This is the first length of a patient lift's boom, from its pivot to its first kink. The pivot axis is your datum. There a welded bearing sleeve, 21.8 mm in diameter and 41.2 mm long, passes across the boom. The boom swings between two cheeks with inner faces 44 mm apart. The closing plate on top of the mast lies 53 mm below the pivot, and the boom's rear end must clear it at every angle.

The next length has the same section as yours. It joins on 215 mm from the pivot and turns 33° flatter. If the boom snags, the drive pushes until its cut-off. The pivot then takes up to 8 kN, and the bending moment grows from nothing there to about 1,500 N m at the kink. A 3 mm plate will close the rear end. One per lift, 100 lifts a year.

Between cheeks 44 mm apart, a 40 mm wide tube leaves 2 mm a side for the ends of the bearing. I use S355 box section, 40 x 60 x 4, standing on edge. Its 10.9 cm³ keeps the 1,500 N m at the kink to 138 MPa.

The sleeve goes through a 22 mm hole at mid-height. Bending is practically zero at that point, so the hole costs little, and 19 mm of side wall remains above and below it. The two walls bear on the sleeve with 8,000 / (2 × 4 × 22) = 45 MPa.

Behind the pivot the tube runs on for 25 mm, enough to surround the sleeve. With the 3 mm closing plate on, its rear corners then swing on a radius of 41 mm, well inside the 53 mm available. The far end is sawn at 16.5°, half the kink, so that both tubes show the same outline at the seam. The hole is drilled in a jig.

CAD program (FreeCAD, mm):

```python
"""Boom root."""

import FreeCAD as App
import Part
from FreeCAD import Vector

RIGHT = Vector(1, 0, 0)

PIVOT_SLEEVE_D = 22
BOOM_W, BOOM_H, BOOM_WALL, BOOM_R, BOOM_TAIL = 40, 60, 4, 5, 25
ROOT_L = 215
FIRST_KINK = 33


def rounded_bar(w, h, r, start, end):
    """A bar along z, centred on the axis, with its long edges rounded."""
    bar = Part.makeBox(w, h, end - start, Vector(-w / 2, -h / 2, start))
    long_edges = [e for e in bar.Edges if e.BoundBox.ZLength > (end - start) / 2]
    return bar.makeFillet(r, long_edges)


start, end = -BOOM_TAIL, ROOT_L + BOOM_H
tube = rounded_bar(BOOM_W, BOOM_H, BOOM_R, start, end)
tube = tube.cut(rounded_bar(BOOM_W - 2 * BOOM_WALL, BOOM_H - 2 * BOOM_WALL, BOOM_R - BOOM_WALL, start, end))

# The far end is bevelled by half the kink
waste = Part.makeBox(2 * BOOM_W, 4 * BOOM_H, 2 * BOOM_H, Vector(-BOOM_W, -2 * BOOM_H, 0))
waste.Placement = App.Placement(Vector(0, 0, ROOT_L), App.Rotation(RIGHT, FIRST_KINK / 2))
tube = tube.cut(waste)

# Pivot sleeve hole, through both side walls
tube = tube.cut(Part.makeCylinder(PIVOT_SLEEVE_D / 2, BOOM_W, Vector(-BOOM_W / 2, 0, 0), RIGHT))

result = tube
Part.show(result)
```
